Welding table modules can be coupled side by side. Please design the plate on the end of each frame tube where they meet; the yearly need is 1,200.

Take the tube's axis as datum. The tube is 60 x 60 x 4 mm, lies level and must stay open at its end. The opposite plate has M10 bolts at ±48 mm across and ±22 mm up and down, in 11 mm holes that may be round. Bolt heads and nuts have flanges of up to 22.3 mm.

Two modules seldom stand at quite the same height, so the joint must accept 6 mm of difference either way. It must then hold 3.5 kN upright without slipping, which is one leg's share of the load if that leg does not bear on the floor. The bolts are tightened to 45 Nm.

The slats above start 78 mm over the datum. The table stands indoors, in grinding dust.

Height differences are taken up by four upright slots, 11 x 23 mm. Against round holes they allow 7 mm either way, where 6 is asked.

Slots cannot carry an upright load by bearing, so friction must. At 45 Nm each bolt pulls 45 / (0.2 x 0.010) = 22.5 kN. Four of them at a friction of 0.15 hold 13.5 kN, against 3.5 kN. The coupling face is therefore masked when the frame is powder coated.

The plate is 10 mm S235, 130 mm wide and 92 mm high, with sloping corners rounded to 8 mm. About 7 mm of steel remains between a slot and the slope. Beside the tube, the bolt flanges leave almost 7 mm for the weld. A 52 mm square window matches the tube's bore and keeps it open, so that it drains before coating.

The outline, window and slots are all laser-cut in one go, as the slots are wider than the plate is thick.

The model, in FreeCAD:

```python
"""Side flange, lying flat: the tube's axis is Z, and Y points up on the table."""

import FreeCAD as App
import Part
from FreeCAD import Vector

CLEAR_M10 = 11
TUBE = 60
TUBE_RADIUS = 8
WALL = 4
PLATE = 10
FLANGE_WIDTH, FLANGE_SIDE, FLANGE_FLAT, FLANGE_RADIUS = 130, 68, 78, 8
SIDE_FLANGE_HEIGHT = 92
FLANGE_BOLT_FAR, FLANGE_BOLT_NEAR, SLOT_LENGTH = 48, 22, 23
BORE = TUBE - 2 * WALL
SIDE_BOLTS = [(s * FLANGE_BOLT_FAR, t * FLANGE_BOLT_NEAR) for s in (-1, 1) for t in (-1, 1)]


def round_corners(prism, radius):
    """Fillet the edges along Z of a plate-thick prism."""
    return prism.makeFillet(radius, [e for e in prism.Edges if e.BoundBox.ZLength > PLATE / 2])


def flange_blank(height, flat):
    """Eight-sided outline with a window as wide as the tube's bore."""
    quarter = [(FLANGE_WIDTH / 2, FLANGE_SIDE / 2), (flat / 2, height / 2)]
    half = quarter + [(-x, y) for x, y in reversed(quarter)]
    points = [Vector(x, y, 0) for x, y in half + [(-x, -y) for x, y in half]]
    outline = Part.Face(Part.makePolygon(points + points[:1]))
    blank = round_corners(outline.extrude(Vector(0, 0, PLATE)), FLANGE_RADIUS)
    window = Part.makeBox(BORE, BORE, PLATE, Vector(-BORE / 2, -BORE / 2, 0))
    return blank.cut(round_corners(window, TUBE_RADIUS - WALL))


def bolt_slot(x, y):
    """Slot along Y, centred on x, y."""
    r = CLEAR_M10 / 2
    h = SLOT_LENGTH / 2 - r
    a, b = Vector(x + r, y - h, 0), Vector(x + r, y + h, 0)
    c, d = Vector(x - r, y + h, 0), Vector(x - r, y - h, 0)
    wire = Part.Wire([
        Part.LineSegment(a, b).toShape(),
        Part.Arc(b, Vector(x, y + h + r, 0), c).toShape(),
        Part.LineSegment(c, d).toShape(),
        Part.Arc(d, Vector(x, y - h - r, 0), a).toShape(),
    ])
    return Part.Face(wire).extrude(Vector(0, 0, PLATE))


flange = flange_blank(SIDE_FLANGE_HEIGHT, FLANGE_FLAT)
for x, y in SIDE_BOLTS:
    flange = flange.cut(bolt_slot(x, y))

result = flange
Part.show(result)
```
